- Links a servo's output gear to the shaft of its position sensor. Any play here becomes an error in the angle.
- Gear side: a blind slot with round ends, 9 x 3.8 mm and 2 mm deep, open downward.
- Sensor side: a 2.6 mm shaft with two flats 1.6 mm apart, entering from below on the slot's centre and reaching 1.8 mm into the slot, with its flats along the slot's length. It must be free to slide along its axis by 0.2 mm, and to sit slightly off centre, as the sensor's seat has 0.05 mm of play a side.
- Torque: only the sensor's friction. Travel ±90°, in greased surroundings, indoors.
- Needed: 50,000 a year.

Zero play with a sliding shaft calls for a spring grip, and acetal is springy, slides well and moulds in one shot.

The outline follows the slot but is 0.08 mm larger, so the ends press in and stay. A 0.3 mm chamfer on the upper edge starts it.

In the middle a window of 6.2 x 1.5 mm leaves two jaws, 0.8 mm thick. The flats are 1.6 mm apart, so each jaw bends by 0.05 mm. It is 0.8 mm thick over 3.8 mm and thickens toward the window's ends, 6.2 mm apart. Reckoned as an even beam 5.4 mm long, fixed at both ends, it is strained by 12 x 0.05 x 0.8 / 5.4² = 1.6%, which acetal bears. The outside is waisted along the jaws, which gives them 0.35 mm to bend into before they touch the slot.

The window is much longer than the shaft is wide, so the shaft can lie off centre along it. As the gear turns, the same offset comes to lie across the window, and there the jaws must give: 0.05 mm of it bends one jaw by 0.1 mm in all, which strains it by 12 x 0.1 x 0.8 / 5.4² = 3.3%, still under half of what makes acetal yield. The other jaw then barely touches, and the first alone keeps the shaft from turning in the window. Its lower mouth is flared by 0.3 mm, because the shaft enters blind.

The part in build123d (millimetres):

```python
"""Coupler."""

from build123d import *

LEAD_IN = 0.3
SLIP = 0.1  # the flare's cutter runs on by this much, past the window's walls
KEY_L, KEY_W, KEY_H = 9, 3.8, 2  # slot for the coupler
KEY_CRUSH = 0.08  # its ends are so tight in the slot
JAW_L, JAW_T, JAW_NIP = 6.2, 0.8, 0.1
POT_FLATS = 1.6


def level(z):
    return Plane.XY.offset(z)


def drafted(length, width, radius, z0, z1, draft):
    """A block with round corners that narrows from z0 to z1."""
    with BuildPart() as solid:
        with BuildSketch(level(z0)):
            RectangleRounded(length, width, radius)
        extrude(amount=z1 - z0, taper=draft)
    return solid.part


def coupler_hole():
    """The window between the jaws, with a lead-in."""
    gap = POT_FLATS - JAW_NIP
    with BuildPart() as hole:
        add(drafted(JAW_L, gap, LEAD_IN, 0, KEY_H, 0))
        add(drafted(JAW_L + 2 * LEAD_IN, gap + 2 * LEAD_IN, 2 * LEAD_IN, 0, LEAD_IN + SLIP, 45))
    return hole.part


with BuildPart() as coupler:
    with BuildSketch():
        SlotOverall(KEY_L + KEY_CRUSH, KEY_W + KEY_CRUSH)
    extrude(amount=KEY_H)
    chamfer(coupler.edges().group_by(Axis.Z)[-1], LEAD_IN)
    # Waist, into which the jaws give
    with BuildSketch():
        with GridLocations(0, POT_FLATS - JAW_NIP + 2 * JAW_T + KEY_W, 1, 2):
            RectangleRounded(JAW_L - JAW_T, KEY_W, JAW_T)
    extrude(amount=KEY_H, mode=Mode.SUBTRACT)
    add(coupler_hole(), mode=Mode.SUBTRACT)

result = coupler.part
```
